Each side of a robot's shoulder has a raised flat pad for a badge. The pad is 48 × 27 mm with fully round ends. Two M3 threads lie on its long centre line, 12 mm to either side of the middle. Button-head screws, 5.7 mm across the head, go in from outside.

The badge carries no load, but it is wiped with disinfectant every day and sleeves brush past it, so it must lie flat and have no sharp edge or corner. It should leave an even margin of the pad showing. The same badge goes on both sides. We need 120 a year.

This is a flat plate with two holes, so I laser-cut it from aluminium 5052 sheet, which does not rust where the paint gets scratched.

It repeats the pad's shape at 42 × 21 mm with fully round ends. That leaves 3 mm of the pad visible all round and no corner for a sleeve to catch. At 1.5 mm the sheet lies flat between its screws and hardly stands up from the pad.

The holes are 3.4 mm, 24 mm apart, which gives the M3 screws a little play. Round each 5.7 mm head there is still more than 6 mm of plate to the edge. The plate is the same both ways round, so one piece serves both sides. Tumbling rounds the cut edges before painting.

The model, in build123d:

```python
"""Oval plate."""

from build123d import *

CENTRE = [(0, 0)]
CLEARANCE = {2: 2.4, 2.5: 2.9, 3: 3.4, 4: 4.5, 5: 5.5, 6: 6.6, 8: 9, 10: 11}
BADGE = (42, 21)
BADGE_THICK = 1.5
BADGE_SPOTS = [(-12, 0), (12, 0)]
CUT = Mode.SUBTRACT


def discs(d, spots=CENTRE):
    with BuildSketch() as shape:
        with Locations(*spots):
            Circle(d / 2)
    return shape.sketch


with BuildPart() as plate:
    with BuildSketch():
        SlotOverall(*BADGE)
        add(discs(CLEARANCE[3], BADGE_SPOTS), mode=CUT)
    extrude(amount=BADGE_THICK)

result = plate.part
```
